This is the rear half of a small tilting camera housing under a quadcopter's nose, 50,000 a year. With the datum on the tilt axis (x along it, y up, z along the view), it meets the front half, 19.6 × 13.6 mm, at z 0, and together they close round two 3 mm pins that enter from both sides. Between them they clamp a 15.5 × 10 mm sensor board whose rear face is at z 2.8, with 1.4 mm screws at (±5.3, −2.3), and a lead with a 7 × 2.8 mm plug leaves to the rear. The camera must stop at level against a flat base at y −7.3 that starts 5 mm behind the axis and is free between x ±7.7, and the user may push the front face up with 5 N, 9 mm ahead of the axis.

I put the seam on the tilt axis, so each half carries half of both bearings and the pins are trapped without extra pieces. The bores are 3.2 mm for 3 mm pins.

The shell is ABS, 1.1 mm thick and only 4.4 mm deep. Two bosses pass the seam and press the sensor board against the front half, so the housing's two screws also clamp the board. Wells sink the screw heads into the back. A window 7.8 × 3.4 mm lets the lead's plug through, and the lead can be changed without cutting it.

Two heels under the shell stop the camera at level. They run 6.6 mm back from the axis, so they land on the first 1.6 mm of the base. A 5 N push at 9 mm gives 45 N·mm, or 7 to 9 N shared by two heels, each 4 mm wide. Their undersides slope with the draft, and are set so that they reach the base's level just there.

The part in build123d (millimetres):

```python
"""Camera back."""

import math
from build123d import *

WALL = 1.1
DRAFT = 1
BELLY_Z = 26
PIVOT_Z = 33.3
CAMERA_W = 19.6
CAMERA_H = 13.6
CAMERA_CORNER = 2.6
CAMERA_BACK = 4.4
CAMERA_SCREWS = [(-5.3, -2.3), (5.3, -2.3)]
SENSOR_BOARD_Z = 2.8
PIN_D = 3
PIN_PLAY = 0.1
HEEL_XS, HEEL_LENGTH = (3.2, 7.2), 6.6  # they stop the camera at level, on the flat base


def flat(points):
    return Face(Wire.make_polygon(points))


def peg(d, z0, z1, at=(0, 0), draft=DRAFT):
    """A boss or core pin, d across at z0 and narrowing toward z1."""
    plane = Plane((*at, z0), x_dir=(1, 0, 0), z_dir=(0, 0, z1 - z0))
    if not draft:
        return Solid.make_cylinder(d / 2, abs(z1 - z0), plane)
    return Solid.make_cone(d / 2, d / 2 - abs(z1 - z0) * math.tan(math.radians(draft)), abs(z1 - z0), plane)


def prism(face, z0, z1, draft=DRAFT):
    """A face of the XY plane, full size at z0 and narrowing toward z1."""
    face = face.faces()[0].moved(Pos(0, 0, z0))
    if not draft:
        return Solid.extrude(face, (0, 0, z1 - z0))
    far = face.outer_wire().offset_2d(-abs(z1 - z0) * math.tan(math.radians(draft)), kind=Kind.INTERSECTION)
    return Solid.make_loft([face.outer_wire(), far.moved(Pos(0, 0, z1 - z0))], ruled=True)


def slab(x0, x1, y0, y1, z0, z1, draft=DRAFT):
    """A rib or pocket, full size at z0 and narrowing toward z1."""
    return prism(flat([(x0, y0), (x1, y0), (x1, y1), (x0, y1)]), z0, z1, draft)


def pair(shape):
    return [shape, shape.mirror(Plane.YZ)]


def camera_shell(depth, end_wall, bevel):
    """One half of the housing, from the seam to depth along z."""
    with BuildSketch() as outside:
        RectangleRounded(CAMERA_W, CAMERA_H, CAMERA_CORNER)
    with BuildSketch() as inside:
        RectangleRounded(CAMERA_W - 2 * WALL, CAMERA_H - 2 * WALL, CAMERA_CORNER - WALL)
    end = -1 if depth > 0 else 0
    with BuildPart() as room:
        add(prism(inside.sketch, 0, depth - math.copysign(end_wall, depth)))
        chamfer(room.edges().group_by(Axis.Z)[end], bevel - 0.6)
    with BuildPart() as shell:
        add(prism(outside.sketch, 0, depth))
        chamfer(shell.edges().group_by(Axis.Z)[end], bevel)
        add(room.part, mode=Mode.SUBTRACT)
        add(camera_bores(), mode=Mode.SUBTRACT)
    return shell.part


def camera_bores():
    """The bearings of the two pins."""
    with BuildPart() as bores:
        with BuildSketch(Plane.YZ):
            Circle(PIN_D / 2 + PIN_PLAY)
        extrude(amount=CAMERA_W / 2 + 1, both=True)
    return bores.part


CAMERA_SCREW_Z = SENSOR_BOARD_Z - WALL
LEAD_EXIT_HALF, LEAD_EXIT_Y, LEAD_EXIT_TOP = 3.9, 2, 5.4  # the lead's plug, 7 x 2.8 over all, passes it
HEEL_Y = BELLY_Z - PIVOT_Z - 0.06  # at the seam; the draft brings its end to the flat base, at BELLY_Z - PIVOT_Z


def camera_lead_exit():
    return slab(-LEAD_EXIT_HALF, LEAD_EXIT_HALF, LEAD_EXIT_Y, LEAD_EXIT_TOP, -CAMERA_BACK - 0.5, WALL + 0.8 - CAMERA_BACK)


def camera_wells():
    return [peg(3.1, -CAMERA_BACK - 0.5, CAMERA_SCREW_Z, at, 0.7) for at in CAMERA_SCREWS]


with BuildPart() as back:
    add(camera_shell(-CAMERA_BACK, WALL, 1.5))
    add([peg(4.8, WALL - CAMERA_BACK - 0.1, SENSOR_BOARD_Z, at, 0.7) for at in CAMERA_SCREWS])  # they clamp the sensor's board
    add(pair(slab(*HEEL_XS, HEEL_Y, WALL - CAMERA_H / 2 - 0.05, 0, -HEEL_LENGTH, 0.6)))
    add(camera_wells(), mode=Mode.SUBTRACT)
    add([peg(1.6, SENSOR_BOARD_Z, CAMERA_SCREW_Z, at) for at in CAMERA_SCREWS], mode=Mode.SUBTRACT)
    add(camera_lead_exit(), mode=Mode.SUBTRACT)

result = back.part
```
